- Closes a clamp that fixes a drone's payload tray to a landing leg.
- The leg is a carbon tube, 30 mm outside. Datum: its axis, with x toward this part.
- The other half of the clamp is 10 mm high along the leg. It has M3 threads 20 mm either side of the axis, and its faces lie at x -0.5.
- The clamp must not slide with 250 N along the leg. In a hard landing the leg also presses outward on this part with 550 N.
- It goes on from the side, after the leg is in place. M3 x 12 screws are to hand.
- Outdoors, 600 a year.

It is half a ring with two ears, milled from aluminium 6061-T6 and anodised. At 10 mm high it matches the other half.

The ring has a 30 mm bore and is 35 mm outside. Its end faces lie at x 0.5, so a 1 mm gap stays between the halves and the screws always squeeze the tube.

Each ear is 5.5 mm thick, with a 3.2 mm clearance hole 20 mm from the axis. At 0.7 N m an M3 screw pulls with about 1.2 kN. The two together hold 2 x 2.4 kN x 0.2 = 960 N along the leg, well over 250 N. Each screw's pull, 3.75 mm from the middle of the ring's wall, bends its ear with about 87 MPa. The landing's 550 N adds at most 275 N a screw, or 20 MPa, which the alloy bears easily. The 4.2 mm radii between ear and ring suit the cutter and ease that corner.

CAD program (CadQuery, mm):

```python
"""Saddle cap."""

import math
import cadquery as cq

M3_CLEAR = 3.2
M3_SEAT = 6.2
POCKET_CORNER = 4.2
SKID_D = 30
LEG_CLAMP_D = 35
LEG_EAR_W, LEG_EAR_REACH, LEG_SCREW_Y = 12, 24, 20
SADDLE_T = 10
SADDLE_GAP = 1
SIDES = (1, -1)


def half_clamp():
    """Half a ring round the strut, with an ear at each end."""
    slit, ear = SADDLE_GAP / 2, LEG_EAR_W / 2
    root = math.sqrt(LEG_CLAMP_D**2 - LEG_EAR_W**2) / 2
    bore = math.sqrt(SKID_D**2 - SADDLE_GAP**2) / 2
    return (
        cq.Workplane("XY")
        .moveTo(slit, LEG_EAR_REACH)
        .lineTo(ear, LEG_EAR_REACH)
        .lineTo(ear, root)
        .threePointArc((LEG_CLAMP_D / 2, 0), (ear, -root))
        .lineTo(ear, -LEG_EAR_REACH)
        .lineTo(slit, -LEG_EAR_REACH)
        .lineTo(slit, -bore)
        .threePointArc((SKID_D / 2, 0), (slit, bore))
        .close()
        .extrude(SADDLE_T / 2, both=True)
        # the roots of the ears
        .edges("|Z")
        .edges(cq.selectors.BoxSelector((ear - 1, -LEG_SCREW_Y, -SADDLE_T), (ear + 1, LEG_SCREW_Y, SADDLE_T)))
        .fillet(POCKET_CORNER)
    )


def pinch_holes(seat):
    """What the M3 pinch screws take away: clearance from the slit, and a seat for each head."""
    screws = [(s * LEG_SCREW_Y, 0) for s in SIDES]
    clearance = cq.Workplane("YZ").pushPoints(screws).circle(M3_CLEAR / 2).extrude(2 * seat)
    heads = cq.Workplane("YZ").workplane(offset=seat).pushPoints(screws).circle(M3_SEAT / 2).extrude(2 * seat)
    return clearance.union(heads)


result = half_clamp().cut(pinch_holes(LEG_EAR_W / 2))
```
